- Job: the U-shaped part of a transformer's magnetic core. Straight pieces, 60 x 180 mm, close its open end. Both are laced in 5 mm packets from alternate ends to a stack 80 mm high.
- Coils: two, side by side, 120 mm between centres. Each bobbin is 179 mm long over its flanges and 119 mm wide, with a bore 60.5 x 81 mm at its narrowest.
- Duty: 230 V, 50 Hz on 248 primary turns in series, continuous at 40 °C. Inrush may reach at most 12 times rated current, so the flux must stay near 0.9 T.
- Clamping: four M10 bolts on 240 mm along the core by 120 mm across, in insulating sleeves 13 mm outside. The stack is then varnished and baked.
- Quantity: 24,000 packets a year.

Low inrush asks for a large steel section, and the bobbins fix the window. Each leg is 60 mm wide, so with the 80 mm stack B = 230 / (4.44 × 50 × 248 × 0.0048 m²) = 0.87 T. Doubled at a bad switch-on, that makes 1.74 T. Remanence comes on top: at half the working peak it adds 0.44 T, and 2.18 T is past saturation near 2 T. So the low flux curbs the inrush but doesn't rule it out. The limit of 12 times rated current must be proved on a finished transformer, switched on as the voltage passes zero, with the core left magnetised in the worse direction.

The yoke is also 60 mm wide, so the flux isn't squeezed on its way across. The window is 180 x 60 mm: it takes the 179 mm bobbins and sets the legs 120 mm apart.

Sheets of coated M400-50A, 0.5 mm thick, keep eddy currents small; ten make a packet. They are stamped, and the piece that falls out of the window has just the size of the straight closing sheet, so little steel is wasted.

The 14 mm bolt holes clear the 13 mm sleeves. They sit in the corners, 30 mm from both outer edges, so they cut neither the legs nor the yoke between them.

The part in build123d (millimetres):

```python
"""Core U."""

from build123d import *

LEG = 60
CORE_L, CORE_W = 5 * LEG, 3 * LEG
BOLT_X, BOLT_Y = 2 * LEG, LEG
CORE_HOLE = 14
PACKET = 5

with BuildPart() as packet:
    with BuildSketch():
        with Locations((-LEG / 2, 0)):
            Rectangle(CORE_L - LEG, CORE_W)
        Rectangle(CORE_L - 2 * LEG, LEG, mode=Mode.SUBTRACT)
        with Locations((-BOLT_X, -BOLT_Y), (-BOLT_X, BOLT_Y)):
            Circle(CORE_HOLE / 2, mode=Mode.SUBTRACT)
    extrude(amount=PACKET)

result = packet.part
```
